Under a turning welding table, a toothed ring and its pinion lie open. Enclose them, so that neither fingers nor spatter get in.

Heights are from the floor, radii from the table's axis. The cover stands still on a cast pedestal whose top is flat out to 400 mm radius at height 345 mm. Four M8 x 35 screws come up from below through its 18 mm deck, on a 726 mm circle at 45 degrees to the main axes. A steel disc of 640 mm diameter turns above, its underside at 476 mm. The gearing inside reaches out to 361 mm on one main axis. Above height 393 mm nothing inside stands further out than 304 mm, where the pinion's teeth run up to 463 mm.

The pedestal is cast, and its raw top may lie a millimetre or two off. Carts and feet will knock the cover. 60 a year.

Knocks and spatter suggest a solid cover. An iron sand casting gives wall, top and screw bosses in one piece. It needs no milling, only four tapped holes, so pattern and core box are its only special tools.

The outside is 772 mm across at the foot, inside the pedestal's flat top, and narrows slightly upward so the mould releases it. The wall is 9 mm thick, which leaves 16 mm to the gearing at its widest place.

The top turns inward and ends about 8 mm under the disc's edge, so spatter finds no straight way down. At 125 mm high, the cover stops 6 mm below the disc. Both the cover and its seat are raw castings, and that gap takes up their scatter.

Four bosses inside the wall, 32 mm high, take the M8 screws from below, so the outside shows no heads. A 14 mm chamfer breaks the upper edge.

The part in OpenSCAD (millimetres):

```openscad
// Table drum.

$fn = 96;
eps = 0.1;

DRAFT = tan(1.2);
PRINT = 45;  // how far a core stands out of its casting
PITCH = 1.25;  // M8

PEDESTAL_H = 345;
PEDESTAL_DECK = 18;
ROTOR_Z = 476;
TABLE_DRUM_R = 385;
DRUM_TOP = ROTOR_Z - 6;  // room for the scatter of two raw castings

// M8x35 screws, up through the pedestal's deck
SCREW_D = 8;
SCREW_LENGTH = 35;
SCREW_CIRCLE_R = 726 / 2;
BOSS_H = 32;

module at_screws() {
    for (a = [45 : 90 : 315])
        rotate(a) translate([SCREW_CIRCLE_R, 0, PEDESTAL_H]) children();
}

// Revolves a half section (r, z) about the z axis.
module turned(profile, fn = $fn) {
    rotate_extrude($fn = fn) polygon(profile);
}

module drafted_post(r, h) {
    translate([0, 0, -eps])
        cylinder(h = h + eps, r1 = r + DRAFT * eps, r2 = r - DRAFT * h);
}

module screw_boss() {
    hull() {
        drafted_post(11, BOSS_H);
        translate([0.06 * SCREW_CIRCLE_R, 0, 0]) drafted_post(16, BOSS_H);
    }
}

// A tapped hole going up from z = 0, ending in the drill's point.
module tapped_hole() {
    r = SCREW_D / 2;
    core = r - PITCH / 2;
    depth = SCREW_LENGTH - PEDESTAL_DECK + 2 * PITCH;
    drilled = depth + 2 * PITCH;  // how deep the drill before the tap goes
    turned([
        [0, -eps], [r, -eps], [r, depth], [core, depth],
        [core, drilled], [0, drilled + core * tan(20)]
    ]);
}

module table_drum_skin() {
    r = TABLE_DRUM_R + 1;
    edge = 14;
    slim = DRAFT * (DRUM_TOP - PEDESTAL_H);
    turned([
        [0, PEDESTAL_H], [r, PEDESTAL_H],
        [r - slim, DRUM_TOP - edge], [r - slim - edge, DRUM_TOP],
        [0, DRUM_TOP]
    ], fn = 360);
}

module table_drum_core() {
    r = TABLE_DRUM_R - 8;
    rim = PEDESTAL_H;
    difference() {
        turned([
            [0, rim - PRINT], [r - 2, rim - PRINT], [r, rim],
            [r - 3, DRUM_TOP - 19], [r - 13, DRUM_TOP - 9],
            [312, DRUM_TOP - 9], [310, DRUM_TOP + PRINT],
            [0, DRUM_TOP + PRINT]
        ], fn = 360);
        at_screws() screw_boss();
    }
}

difference() {
    table_drum_skin();
    table_drum_core();
    at_screws() tapped_hole();
}
```
